- The lower leg of a toy robot, one piece for either side; 200,000 a year.
- Datum: the knee axis, heights measured down from it.
- Thigh: a fork 6.6 mm wide inside, with cheeks of 6.6 mm radius round the axis and a roof 7 mm above it. A 2.5 mm steel pin runs across. The thigh's rear lower edge, which the calf meets when the knee is bent, lies 6.8 mm above the axis and 9.7 mm behind it.
- Knee brake: a rubber ring, 5 mm bore and 2 mm cord, lies between the shin and the fork's inner cheek and wants 0.6 mm of squeeze. The knee bends about 70° and must stop at both ends.
- Boot: a socket 18.1 mm wide and 22.7 mm long, floor 24 mm down. Below it is a 1.5 mm plate, underside 34.1 mm down, with an opening 12.6 mm wide and 13.2 mm long. The boot goes on by hand and stays on.
- Loads: 90 N pull on the boot; up to 42 N mm at the knee from the figure leaning on one foot.

The boot has to go on in one push, so the foot carries two hooks that pass through the plate's opening. Each is 11 mm wide and catches 0.65 mm under the plate. Going in, they bend by that much over 10.4 mm, about 1.8% strain, which ABS takes once. Under 90 N each tip may bend back about 0.3 mm, so the hold needs a test.

The tongue is 6.4 mm wide. A ring seat 1.1 mm deep lies in both faces, so the same shin fits left and right; only the inner one gets a ring. With 0.2 mm of play that leaves 0.7 mm of squeeze, 0.1 more than the brief's. With 0.6 mm I estimate that the knee slips at 60 N mm, and at 39 in the worst mouldings, just short of the 42 asked. With 0.7 mm it slips at about 60 × 0.7 / 0.6 = 70 N mm, and in the worst mouldings at no less than 39 × 0.7 / 0.6 = 45 N mm.

Between the seats the pin bears on 3.4 mm: 90 / (2.5 × 3.4) = 11 MPa. The tongue's top stops the straight knee, and a shelf at the calf, 2 mm thick at its rear edge, stops the bent one.

It is injection moulded in grey ABS, hollowed from behind, with a slide at each side.

The model, in FreeCAD:

```python
"""Shin. Z runs up from the boot's sole, with the knee axis at z = 51.5; the front looks to -Y."""

import math
import FreeCAD as App
import Part
from FreeCAD import Vector

FRONT = App.Placement(Vector(), App.Rotation(Vector(1, 0, 0), 90))
SIDE = App.Placement(Vector(), App.Rotation(Vector(1, 1, 1), 120))


def both(half):
    """A symmetric outline from its one half, top to bottom."""
    return half + [(-x, y) for x, y in half[::-1]]


def pairs(*outlines):
    """Each outline and its mirror image."""
    return [[(side * x, y) for x, y in points] for points in outlines for side in (1, -1)]


KNEE_Z = 51.5
DRAFT, RELIEF_DRAFT = 1, 0.7
TAPER, RELIEF_TAPER = math.tan(math.radians(DRAFT)), math.tan(math.radians(RELIEF_DRAFT))
RIB = 1.1
LINE_W = 0.4
LINE_DEEP = 0.3
PLAY, LEAD = 0.2, 0.4  # on the diameter of a bearing and across a fork; lead-in chamfers
PIN_D = 2.5
PIN_EYE = PIN_D + PLAY
BRAKE_BORE = 5
BRAKE_CORD = 2
KNEE_SQUEEZE = 0.7  # 0.1 above the brief's, so that the worst mouldings hold the leaning figure too
RIVET_D = 1.4
TONGUE_HALF, TONGUE_R, KNEE_R, KNEE_ROOF = 3.3, 6, 6.6, 58.5
SHIN_FOOT, SHIN_HALF, SHIN_DEPTH, FOOT_DRAFT = 27.5, 8.9, 11.2, 0.2
SHIN = [(0, both([(7.2, 51.8), (7.4, 50.3), (8.3, 50.2), (SHIN_HALF, 33), (SHIN_HALF, SHIN_FOOT)])),
        (12, both([(7, 51.6), (7.2, 50.1), (8.1, 50), (8.7, 33), (8.7, SHIN_FOOT + FOOT_DRAFT)]))]
SHIN_FACE = [(-SHIN_DEPTH, 27), (-SHIN_DEPTH, 33), (-9.1, 49.9), (-8.4, 50.4), (-8.3, 52)]
SHIN_RIDGE = [(8.7, both([(4.9, 48.6), (2.6, 34)])), (10.8, both([(3.6, 47.8), (2, 34.4)]))]
SHIN_LINES = pairs([(5.5, 49.3), (6.6, 37.2), (8.2, 36.2)])
SHIN_TAB = [(0, both([(9.6, 44.1), (9.6, 42.4), (8.3, 41.8)])), (3.5, both([(9.4, 44), (9.4, 42.6), (8.2, 42)]))]
KNEE_CAP = [(9.9, both([(3.35, 59), (3.7, 48.9)])), (10.8, both([(3.1, 58.8), (3.6, 49)])), (11.4, both([(2.4, 57.8), (3.1, 49.3)]))]
KNEE_CAP_ROOT = [(8, both([(3.75, 51.9), (3.85, 48.7)])), (10, both([(3.65, 51.8), (3.75, 48.8)]))]
CAP_RIVET_Z, KNEE_CLEAR = 51, KNEE_R + 0.4
TONGUE_POCKET, TONGUE_WEB = [(-8.5, 53.2), (-8.5, 56.8), (-4.6, 56.2), (-5.9, 53.2)], 2.6
TONGUE_SLOT = both([(0.6, 48.6), (0.7, 47.4), (1.5, 46.1), (1.5, 44.4)])
CALF_T = 2.5  # the shelf that stops the bent knee, before draft thins it toward the back
SOCKET_FLOOR = 17.4
HOOK_X, HOOK_T, HOOK_ROOT_T, HOOK_HALF, HOOK_Z, HOOK_BARB, HOOK_TIP = 6.2, 1.3, 2, 5.5, SOCKET_FLOOR - 0.25, 0.75, 2.6


def normals_of(points):
    """An outline's corners, and the outward normal of the edge that ends at each."""
    corners = [Vector(p[0], p[1], 0) for p in points]
    edges = list(zip(corners[-1:] + corners, corners))
    turn = Vector(0, 0, math.copysign(1, sum(a.cross(b).z for a, b in edges)))
    return corners, [(b - a).normalize().cross(turn) for a, b in edges]


def grown(points, by):
    """An outline moved outward."""
    corners, normals = normals_of(points)
    moved = [c + (a + b) * (by / (1 + a.dot(b))) for c, a, b in zip(corners, normals, normals[1:] + normals[:1])]
    return [(m.x, m.y, *p[2:]) for m, p in zip(moved, points)]


def strip(line, width=LINE_W):
    """The outline of a panel line."""
    corners = [Vector(x, y, 0) for x, y in line]
    normals = [(b - a).normalize().cross(Vector(0, 0, 1)) for a, b in zip(corners, corners[1:])]
    mitres = [(a + b) * (width / 2 / (1 + a.dot(b))) for a, b in zip(normals[:1] + normals, normals + normals[-1:])]
    left = [c + m for c, m in zip(corners, mitres)]
    right = [c - m for c, m in zip(corners, mitres)]
    return [(p.x, p.y) for p in left + right[::-1]]


def wire(points, plane=FRONT, level=0):
    """An outline drawn at a level above the plane; a point's third number bows the edge that ends there."""
    corners, normals = normals_of(points)
    lift = Vector(0, 0, level)
    edges = []
    for a, b, n, p in zip(corners[-1:] + corners, corners, normals, points):
        start, end = plane.multVec(a + lift), plane.multVec(b + lift)
        if len(p) > 2:
            middle = plane.multVec((a + b) * 0.5 + n * p[2] + lift)
            edges.append(Part.Arc(start, middle, end).toShape())
        else:
            edges.append(Part.LineSegment(start, end).toShape())
    return Part.Wire(edges)


def prism(points, start, end, plane=FRONT):
    return Part.Face(wire(points, plane, start)).extrude(plane.Rotation.multVec(Vector(0, 0, end - start)))


def hull(rows, plane=FRONT):
    """A loft through rows."""
    return Part.makeLoft([wire(points, plane, level) for level, points in rows], True, True)


def drafted(points, start, end, plane=FRONT):
    """A prism that narrows from start to end by the draft."""
    return hull([(start, points), (end, grown(points, -TAPER * (end - start)))], plane)


def twin(rows):
    """Rows for both sides of the parting plane."""
    return [(-level, points) for level, points in rows[:0:-1]] + rows


def punch(points, span):
    """A lightly drafted prism that has the outline's size halfway along its span and widens outward."""
    change = RELIEF_TAPER * (span[1] - span[0]) / 2
    return hull([(span[0], grown(points, -change)), (span[1], grown(points, change))])


def sunk(skin, outlines, span):
    """Cutters for recesses whose floors lie on skin."""
    return [cutter for points in outlines for cutter in punch(points, span).cut(skin).Solids]


def mirrored(solids):
    return [*solids, *(solid.mirror(Vector(0, 0, 0), Vector(1, 0, 0)) for solid in solids)]


def rivet(at, depth):
    """A dummy rivet head on a face that looks forward."""
    return Part.makeCone((RIVET_D + 0.6) / 2, RIVET_D / 6, 0.7, Vector(at[0], 0.3 - depth, at[1]), Vector(0, -1, 0))


def pin_eye(half, squeeze):
    """Cutter along x for the link that turns in a fork: the brake ring's snug seat in each face, a lead-in, and the running bore."""
    eye, seat, floor = PIN_EYE / 2, BRAKE_BORE / 2 + BRAKE_CORD, BRAKE_CORD - squeeze - PLAY - half
    points = both([(-half - 0.3, 0), (-half - 0.3, seat + 0.3), (0.3 - half, seat), (floor, seat - 0.02), (floor, eye + LEAD), (floor + LEAD, eye)])
    return Part.Face(wire(points)).revolve(Vector(0, 0, 0), Vector(1, 0, 0), 360)


def cored(rows):
    """The rows of a pocket, led out through the back with draft."""
    level, mouth = rows[0]
    return [(-12, grown(mouth, (12 + level) * TAPER)), *rows]


def shin_rooms():
    """Cored from behind."""
    shelf = KNEE_Z - KNEE_CLEAR - CALF_T
    rib, foot = RIB / 2 + 0.35, SHIN_FOOT + 1.9
    side = [(rib, foot), (SHIN_HALF - 1.7, foot), (SHIN_HALF - 2.1, shelf), (rib, shelf)]
    floor = [(rib + 0.05, foot + 0.05), (SHIN_HALF - 1.75, foot + 0.05), (SHIN_HALF - 1.9, 33), (rib + 0.05, 33)]
    return [cored([(8.3, TONGUE_SLOT)]), *(cored([(8.3, mouth), (SHIN_DEPTH - 1.7, end)]) for mouth, end in zip(pairs(side), pairs(floor)))]


def tongue_rooms():
    """Cutters for the eye and a pocket, alike from both sides, so that the shin serves either leg."""
    eye = pin_eye(TONGUE_HALF - PLAY / 2, KNEE_SQUEEZE).translated(Vector(0, 0, KNEE_Z))
    return [eye, *mirrored([drafted(TONGUE_POCKET, -TONGUE_HALF - 0.2, -TONGUE_WEB / 2, SIDE)])]


clear = KNEE_CLEAR
floor = KNEE_Z - clear
profile = [*SHIN_FACE, (-clear, 52), (-clear, KNEE_Z), (0, floor, -0.29 * clear), (9.6, floor - 0.2), (SHIN_DEPTH, 33), (SHIN_DEPTH, 27)]
tongue = [(-8.8, floor - 1), (-8.8, 50), (-10.2, 50), (-10.2, KNEE_ROOF + 0.2), (0, KNEE_Z + TONGUE_R), (TONGUE_R, KNEE_Z, 0.29 * TONGUE_R), (TONGUE_R + 0.2, floor - 1)]
hook = [(HOOK_X - HOOK_ROOT_T, SHIN_FOOT + 1), (HOOK_X, SHIN_FOOT + 1), (HOOK_X, HOOK_Z), (HOOK_X + HOOK_BARB, HOOK_Z), (HOOK_X + HOOK_BARB, HOOK_Z - 0.5),
        (HOOK_X - 0.4, HOOK_Z - HOOK_TIP), (HOOK_X - HOOK_T, HOOK_Z - HOOK_TIP)]

shin = hull(twin(SHIN)).common(prism(profile, -12, 12, SIDE))
shin = shin.cut(sunk(prism(grown(profile, -LINE_DEEP), -12, 12, SIDE), map(strip, SHIN_LINES), (8.5, 12)))
shin = shin.fuse([hull(SHIN_RIDGE), hull(twin(SHIN_TAB))])

# The tongue's top meets the fork's roof when the knee is straight; the calf meets the thigh when it is bent
shin = shin.fuse(prism(tongue, PLAY / 2 - TONGUE_HALF, TONGUE_HALF - PLAY / 2, SIDE))
shin = shin.fuse([hull(KNEE_CAP), hull(KNEE_CAP_ROOT), rivet((0, CAP_RIVET_Z), KNEE_CAP[-1][0])])
shin = shin.cut([prism(strip([(0, CAP_RIVET_Z + 1), (0, 57.5)]), KNEE_CAP[-1][0] - LINE_DEEP, 13),
                 prism(strip([(0, 33), (0, 44)]), SHIN_RIDGE[1][0] - LINE_DEEP, 13)])

shin = shin.fuse(mirrored([hull(twin([(0, hook), (HOOK_HALF, grown(hook, -0.06))]))]))
shin = shin.cut([*(hull(rows) for rows in shin_rooms()), *tongue_rooms()])

result = shin.removeSplitter()
Part.show(result)
```
